- The shell of a treadmill's rear roller, which turns the running belt round and keeps it centred.
- Belt: 650 wide, 5 thick, its two runs 100 apart between their inner faces. Each run pulls with 2300 N.
- A bearing hub is pressed into each end. Its plug is 90.68 in diameter and 27 long, and a rim 3 thick stops against the end face. The bearings' centres lie 7 inside the end faces.
- Between the side plates, 800 is free for the tube.
- Speed up to 2020 rpm, in both directions, beside a walking patient: it must run quietly.
- The maker's lathe can't take work of this length.
- Quantity: 100 a year.

Belt runs 100 apart fix the diameter. I take precision steel tube, 100 × 5, in S235 and saw it to 730, which leaves 40 mm beyond the belt on each side for it to wander.

Strength isn't the question. The two runs pull with 4600 N together, which bends the tube with about 450 N m, and its 33,800 mm³ carry that at 13 MPa. Running true is. The two hub seats are ground first, and then the crown, with the tube held by its seats, which keeps them concentric without the lathe, and the roller is balanced with its hubs in.

The middle 400 is cylindrical. From there the radius falls by 0.4 to each end, and that taper steers the belt back to the middle. The seats are 90.6 and 30 deep: 0.08 of press on the plug, and 3 mm spare so that the hub's rim lands on the end face.

The model, in CadQuery:

```python
"""Idler tube."""

import cadquery as cq

ROLLER_D, ROLLER_WALL = 100, 5
CROWN, CROWN_HALF, HUB_SEAT_D = 0.4, 200, 90.6  # the tube tapers outside its middle, which centres the belt
IDLER_HALF = 365
HUB_L = 30

half = IDLER_HALF

r, bore, seat, floor = ROLLER_D / 2, ROLLER_D / 2 - ROLLER_WALL, HUB_SEAT_D / 2, half - HUB_L
end = [(r, CROWN_HALF), (r - CROWN, half), (seat, half), (seat, floor), (bore, floor)]
tube = (
    cq.Workplane("XZ")
    .polyline(end + [(radius, -z) for radius, z in end[::-1]])
    .close()
    .revolve(360, (0, 0, 0), (0, 1, 0))
)

result = tube
```
